One side of a vacuum lifter's deck rests on this foot, which passes 5.5 kN from the lifting bail to the suction plate below; the yearly need is 150. Take x along the deck's edge from the bail, y outward from the foot's inner face and z up from its seat: two M12 bolts go down into the plate's bar at x = ±90, y = 24, the deck's underside lies at z = 50 from x = -230 to 230 with its edge at y = 6, and the bail, a 22 mm round bar, stands upright at x = 0, y = 17. A post beside the foot ends at x = 249, and hands will touch the edges.

An equal angle of 50 x 50 x 6 mm does the whole job as sawn. Its upright leg fills the 50 mm under the deck's edge, and its lower leg points outward, where the bolts can be reached. The bail's 11 mm radius just touches the upright leg while its end stands on the lower one, so it can be welded to both. A rolled angle has a root radius of about 7 mm in that corner, which the program leaves out, so the bail's end must first get a 7 mm bevel on the side of the upright leg.

The angle is S235, 454 mm long, and ends flush with the post. Between the bolts it carries 2.75 kN x 90 mm = 248 N m, about 69 MPa. The lower leg works harder: each bolt pulls 18 mm from the upright leg, about 140 MPa over a 60 mm width. That is the place to watch at proof load.

The bolt holes are 13.5 mm, and a 24 mm washer ends 6 mm from the upright leg. Its edge thus lies 1 mm over the 7 mm root radius, which lifts it by 0.07 mm and tilts the washer by less than 0.2°; that does no harm. There are also three 9 mm holes and one of 4 mm. The angle's own edges, except the inside corner, get a 0.25 mm break.

CAD program (CadQuery, mm):

```python
"""Left foot. Here y points inward, against the brief's y: the lower leg and its holes lie at negative y."""

import cadquery as cq

M3, M4, M5, M6 = (3, 0.5, 2.5), (4, 0.7, 3.3), (5, 0.8, 4.2), (6, 1, 5)
M8, M10, M12 = (8, 1.25, 6.8), (10, 1.5, 8.5), (12, 1.75, 10.2)
CLEAR = {M3: 3.4, M4: 4.5, M5: 5.5, M6: 6.6, M8: 9, M10: 11, M12: 13.5}  # ISO 273
EDGE_BREAK = 0.25  # on the open cut edges of pieces too large for the tumbler; brushed by hand before welding and coating
BOLT_X = 90
BOLT_Y = 282
FOOT_A = 50
FOOT_T = 6
FOOT_REAR = -205
LEFT_FRONT = 249
FOOT_HOLES = [(-112, 282), (172, 297), (218, 297)]
WEB_HOLE, WEB_HOLE_AT = 4, (-107, 44)  # x and z in the left foot's web
DECK_W = 528
FOOT_Y = DECK_W / 2 - FOOT_T


def foot_holes(side, front):
    """x, y and diameter: two for the plate's bolts, and the spare ones."""
    holes = [(-BOLT_X, BOLT_Y, M12), (BOLT_X, BOLT_Y, M12), *[(x, y, M8) for x, y in FOOT_HOLES if x < front]]
    return [(x, side * (y - FOOT_Y), CLEAR[size]) for x, y, size in holes]


side = -1
front = LEFT_FRONT
web_holes = [WEB_HOLE_AT]

inside_corner = cq.Vector((front + FOOT_REAR) / 2, side * FOOT_T, FOOT_T)
angle = (
    cq.Workplane("YZ", origin=(FOOT_REAR, 0, 0))
    .polyline([
        (0, 0),
        (side * FOOT_A, 0),
        (side * FOOT_A, FOOT_T),
        (side * FOOT_T, FOOT_T),
        (side * FOOT_T, FOOT_A),
        (0, FOOT_A),
    ])
    .close()
    .extrude(front - FOOT_REAR)
    .edges()
    .filter(lambda e: (e.Center() - inside_corner).Length > 1)  # all but the inside corner
    .chamfer(EDGE_BREAK)
)

for x, y, diameter in foot_holes(side, front):
    angle = (
        angle.copyWorkplane(cq.Workplane("XY", origin=(0, 0, FOOT_T)))
        .pushPoints([(x, y)])
        .hole(diameter)
    )

angle = (
    angle.copyWorkplane(cq.Workplane("XZ", origin=(0, side * FOOT_T, 0)))
    .pushPoints(web_holes)
    .hole(WEB_HOLE)
)

result = angle
```
